A service opening of 9.4 × 27.6 mm in the end wall of a pipe robot's link needs a removable lid that holds IP65 in wet pipe, 40 a year. With the datum in the opening's middle (x along the short side), two M2 threads lie at (8, −7) and (8, 12), in flanges that stand 0.6 mm above the wall with a foam seal round them; a hinge arm rises at x = −6.5, and the wall ends at x = 15.5 and y = ±16.5, with one corner cut from (11, 16.5) to (15.5, 14.2). In front of the lid a drum of 18.5 mm radius turns about an axis 21.8 mm from the wall, so nothing may stand proud, and at full fold the neighbouring link may touch the lid lightly.

Depth decides this part. The wall is 21.8 mm from the drum's axis, the drum takes 18.5 mm and the seal 0.6 mm, which leaves 2.7 mm. A flat plate of 1.9 mm keeps 0.8 mm of air. Screw heads would use that up, so both holes are countersunk at 90° to 4.5 mm. The sink is 1.15 mm deep and leaves 0.75 mm of plain hole under the head.

The plate is aluminium 5052, laser-cut, with the holes drilled and countersunk in a jig, then anodised against the wet. It is stiff enough to press a foam seal with only two screws.

The outline, 21.8 × 31 mm, uses most of the wall: 0.1 mm short of the hinge arm, and with one corner cut along the wall's own bevel. All corners are rounded to 1 mm.

The model, in CadQuery:

```python
"""End hatch."""

import cadquery as cq

M2_CLEAR = 2.2
M2_SINK = 4.5
HATCH_T, HATCH_CORNER = 1.9, 1
END_HATCH = ((-6.4, -15.5), (15.4, -15.5), (15.4, 14.1), (12.6, 15.5), (-6.4, 15.5))
END_HATCH_HOLES = ((8, -7), (8, 12))

result = (
    cq.Workplane("XY")
    .polyline(END_HATCH)
    .close()
    .extrude(HATCH_T)
    .edges("|Z")
    .fillet(HATCH_CORNER)
    .faces(">Z")
    .workplane(origin=(0, 0, 0))
    .pushPoints(END_HATCH_HOLES)
    .cskHole(M2_CLEAR, M2_SINK, 90)
)
```
